- Hangs still at the tail of a lance, held by its hoses, while the lance's end turns in it by 340°.
- Shaft: 89.8 mm journal, 217 mm between its collar, 146 mm across, and a ring nut, 124 mm across.
- Two flanged bronze bushes, one from each end: 105.1 mm outside, 70 mm long, flange 124 x 8 mm.
- Datum: the head's rear face. Behind it come a 5 mm disc with a 140 mm hole, then a mixing body with a 136 mm recess that must run true to the shaft. Both have six 13.5 mm holes on a 210 mm circle, for M12 x 45 bolts through a 20 mm flange.
- Loads: about 0.9 kN of weight; 3.5 kN pulling rearward from water pressure.
- Slag dust and spray; greased only at assembly.
- 20 a year.

Between collar and nut there are 217 mm. Two 8 mm flanges and 1 mm of play leave 200 for the head. It is a round body with everything on one axis, so it is turned from S355.

Each end is bored to 105 mm, 72 mm deep, which gives the bushes 0.1 mm of press. Between them the bore is 98 mm. The ring of space round the journal is packed with grease and has to last until the next strip-down. Bare, the front bush would take in slag dust and spray: the water pulls the head back against the nut, so all 1 mm of play opens between that bush's flange and the collar. A greased felt ring, 125 mm inside, 146 mm outside and 10 mm thick, therefore goes round the front flange before the head is slid onto the journal; the 8 to 9 mm between head and collar squeeze it by 1 to 2 mm, and the head needs no further cut for it. It is renewed with the grease at each strip-down.

Only the rear needs the bolt circle, so the head is 250 mm there for 45 mm and then tapers to 154 mm in front. Six M12 threads, 23 mm deep, take the 20 mm of bolt that is left.

A pilot ring of 135.9 mm stands 12 mm out of the rear face. It passes the 5 mm disc and enters the mixing body by 7 mm, to centre it. Its 126 mm bore clears the bush's flange and the ring nut behind it, both 124 mm.

The part in CadQuery (millimetres):

```python
"""Swivel head."""

from math import radians, tan

import cadquery as cq

JOURNAL_BUSH_D = 105
JOURNAL_BUSH_L = 70
TUBE_D = 146
HEAD_L = 200
HEAD_D = 250
HEAD_PCD = 210
HEAD_BOLTS = 6
HEAD_PILOT = 136
HEAD_PILOT_L = 12
METRIC = {3: (0.5, 3.4), 4: (0.7, 4.5), 5: (0.8, 5.5), 6: (1, 6.6), 8: (1.25, 9), 10: (1.5, 11), 12: (1.75, 13.5), 16: (2, 17.5), 20: (2.5, 22)}


def tapped(d, depth):
    """Blind tapped hole along -z, with the tap drill's run-out and point."""
    pitch = METRIC[d][0]
    core, end = (d - pitch) / 2, depth + 3 * pitch
    return (
        cq.Workplane("XZ")
        .polyline([(0, 0), (d / 2, 0), (d / 2, -depth), (core, -depth), (core, -end), (0, -end - core / tan(radians(59)))])
        .close()
        .revolve(360, (0, 0, 0), (0, 1, 0))
        .val()
    )


def bush_seats(length, seat, depth, bore, lead=1):
    """The inside of a hub that takes a bush at each end, from its top down."""
    end = length / 2
    return [
        (seat / 2 + lead, end), (seat / 2, end - lead),
        (seat / 2, end - depth), (bore / 2, end - depth),
        (bore / 2, depth - end), (seat / 2, depth - end),
        (seat / 2, lead - end), (seat / 2 + lead, -end),
    ]


def make_swivel_head():
    """Hangs still by its hoses while the lance rolls in it. The room between its bushes is packed with grease; its pilot centres the mixing body.
    Its front face bears the greased felt ring, 125 x 146 x 10, that goes round the front bush's flange.
    z = 0 is midway along the head and +z points forward; the rear face, the brief's datum, is at z = -100."""
    end = HEAD_L / 2
    pilot = HEAD_PILOT / 2 - 0.04
    head = (
        cq.Workplane("XZ")
        .polyline([
            (63, -end), (63, -end - HEAD_PILOT_L),
            (pilot - 1, -end - HEAD_PILOT_L), (pilot, -end - HEAD_PILOT_L + 1), (pilot, -end),
            (HEAD_D / 2, -end), (HEAD_D / 2, 45 - end), (TUBE_D / 2 + 4, end),
            *bush_seats(HEAD_L, JOURNAL_BUSH_D, JOURNAL_BUSH_L + 2, 98),
        ])
        .close()
        .revolve(360, (0, 0, 0), (0, 1, 0))
    )
    hole = tapped(12, 23)
    holes = (
        cq.Workplane(cq.Plane((0, 0, -end), (1, 0, 0), (0, 0, -1)))
        .polarArray(HEAD_PCD / 2, 0, 360, HEAD_BOLTS)
        .eachpoint(lambda loc: hole.moved(loc), useLocalCoordinates=True)
    )
    return head.cut(holes)


result = make_swivel_head()
```
